Between roll hoop and cooler, the left of the mower's engine bay is open. Close its side and half its top. x runs to the rear, y is from the machine's middle to the left, z from the ground.

- Foot: deck rail at z 320, out to y 349, tapped M8 at x 456 and 618, y 334.
- Hoop tab: outer face y 307, tapped M6 at x 520 and 565, z 803.
- Top: a strap at z 958 joins the panels and steadies the cooler with its fan, 20 kg in all; its 6.6 mm holes are at x 555 and 615, y 85. A lamp's screws come down at x 554 and 616, y 0.
- Tail lamp, facing rearward: y 285, z 758, M5 screws 45 above and below, cable in the middle.
- The track motor, 96 mm across, enters at x 535, z 385; its hoses rise to z 505.

Room: x 430 to 650, or from 380 below z 550. Brush scrapes along it. 300 a year.

One folded sheet can be foot, wall and half roof at once, so nothing has to be welded. I take 3 mm S235, laser-cut, folded and powder coated, which stands up to brush and needs no tool of its own.

Seen from behind, the sheet starts with a foot on the rail and rises at y 308.5. It leans in from z 845 and ends flat under the strap, 1 mm short of the middle. The other panel meets it there.

The motor's window is 138 mm wide and reaches up to z 547, 42 above the hoses. It cuts through the bend at the foot, but the outer part of the foot runs on as a strip and ties both sides together.

A flange at the rear turns inward and carries the tail lamp. Another, at 45 degrees, stiffens the front edge beside the window. Holes match rail, tab and strap, and two notches in the top edge clear the lamp's screws.

The part in CadQuery (millimetres):

```python
"""Left panel. Here y runs to the machine's right: the panel is drawn at positive y, and mirrored at the end to its place at negative y."""

import math
import cadquery as cq

SIDES = (-1, 1)
Z = cq.Vector(0, 0, 1)
CLEAR = {5: 5.5, 6: 6.6, 8: 9, 10: 11, 12: 13.5, 16: 17.5}  # clearance holes, ISO 273
FRAME_TOP = 312
RAIL_T = 8
RAIL_OUT = 349
DECK_Z = FRAME_TOP + RAIL_T
FOOT_SCREW = 31  # from the middle of the lamp on the strap to each of its screws
PANEL_X, PANEL_Y, PANEL_T, PANEL_KNEE, PANEL_TOP = (440, 634), 308.5, 3, 845, (211, 956.5)
PANEL_WINDOW, PANEL_SCREWS, TAB_SCREWS = (467, 605, 547), [(456, 334), (618, 334)], [(520, 803), (565, 803)]
STRAP_SCREWS = [(x, y) for x in (555, 615) for y in (-85, 85)]
TAIL_LAMP = (285, 758)


def strip(workplane, points, t, radius):
    """The section of bent sheet along a middle line; each bend has the inside radius."""
    spots = [cq.Vector(*p) for p in points]
    normals = [Z.cross(b - a).normalized() for a, b in zip(spots, spots[1:])]
    faces = {1: [], -1: []}
    for spot, m, n in zip(spots, normals[:1] + normals, normals + normals[-1:]):
        turn = m.cross(n).z
        for way, row in faces.items():
            corner = spot + (m + n) * (way * t / 2 / (1 + m.dot(n)))
            row.append((corner, 0 if abs(turn) < 1e-9 else radius + t * (turn * way < 0)))
    corners = faces[1] + faces[-1][::-1]

    section = workplane.moveTo(corners[0][0].x, corners[0][0].y)
    for (a, _), (b, r), (c, _) in zip(corners, corners[1:], corners[2:] + corners[:1]):
        if r:
            back, on = (a - b).normalized(), (c - b).normalized()
            half = math.acos(back.dot(on)) / 2
            leg = r / math.tan(half)
            start, end = b + back * leg, b + on * leg
            middle = b + (back + on).normalized() * (r / math.sin(half) - r)
            section = section.lineTo(start.x, start.y).threePointArc((middle.x, middle.y), (end.x, end.y))
        else:
            section = section.lineTo(b.x, b.y)
    return section.close()


def flange(x, way, bottom, top, angle, length, t, radius):
    """A flange on the wall's upright edge at x, bent inwards by the angle, with a straight length after the bend."""
    tangent = (radius + t / 2) * math.tan(math.radians(angle) / 2)
    bend, run = x + way * tangent, tangent + length
    tip = (bend + way * run * math.cos(math.radians(angle)), PANEL_Y - run * math.sin(math.radians(angle)))
    plan = cq.Workplane("XY", origin=(0, 0, bottom))
    return strip(plan, [(x - way, PANEL_Y), (bend, PANEL_Y), tip], t, radius).extrude(top - bottom)


WORK_LAMP_X = 585
LAMP_SCREWS = [(WORK_LAMP_X + way * FOOT_SCREW, 0) for way in SIDES]

(x0, x1), t, y = PANEL_X, PANEL_T, PANEL_Y
panel = strip(
    cq.Workplane("YZ", origin=(x0, 0, 0)),
    [(RAIL_OUT, DECK_Z + t / 2), (y, DECK_Z + t / 2), (y, PANEL_KNEE), PANEL_TOP, (1, PANEL_TOP[1])],
    t,
    t,
).extrude(x1 - x0)
panel = panel.union(flange(x1, 1, 620, PANEL_KNEE - 14, 90, 38, t, t))
panel = panel.union(flange(x0, -1, DECK_Z + 20, 545, 45, 62, t, t))

left, right, top = PANEL_WINDOW  # the track's motor comes in here when the track is drawn in
wall = cq.Workplane("XZ", origin=(0, y + 1.5 * t, 0))
window = (
    wall.moveTo(left, DECK_Z - 5)
    .rect(right - left, top - DECK_Z + 5, centered=False)
    .extrude(3 * t)
    .edges("|Y")
    .edges(">Z")
    .fillet(22)
)
panel = panel.cut(window)
panel = panel.cut(wall.pushPoints(TAB_SCREWS).circle(CLEAR[6] / 2).extrude(3 * t))

deck = cq.Workplane("XY", origin=(0, 0, DECK_Z))
panel = panel.cut(deck.pushPoints(PANEL_SCREWS).circle(CLEAR[8] / 2).extrude(t))

strap = cq.Workplane("XY", origin=(0, 0, PANEL_TOP[1] - t))
panel = panel.cut(strap.pushPoints(STRAP_SCREWS[1::2]).circle(CLEAR[6] / 2).extrude(2 * t))
# notches clear the lamp's screws
panel = panel.cut(strap.pushPoints(LAMP_SCREWS).circle(10 / 2).extrude(2 * t))

tail_lamp = cq.Workplane("YZ", origin=(x1, *TAIL_LAMP))
for z, d in ((-45, CLEAR[5]), (0, 14), (45, CLEAR[5])):
    panel = panel.cut(tail_lamp.center(0, z).circle(d / 2).extrude(2 * t))

result = panel.mirror("XZ")
```
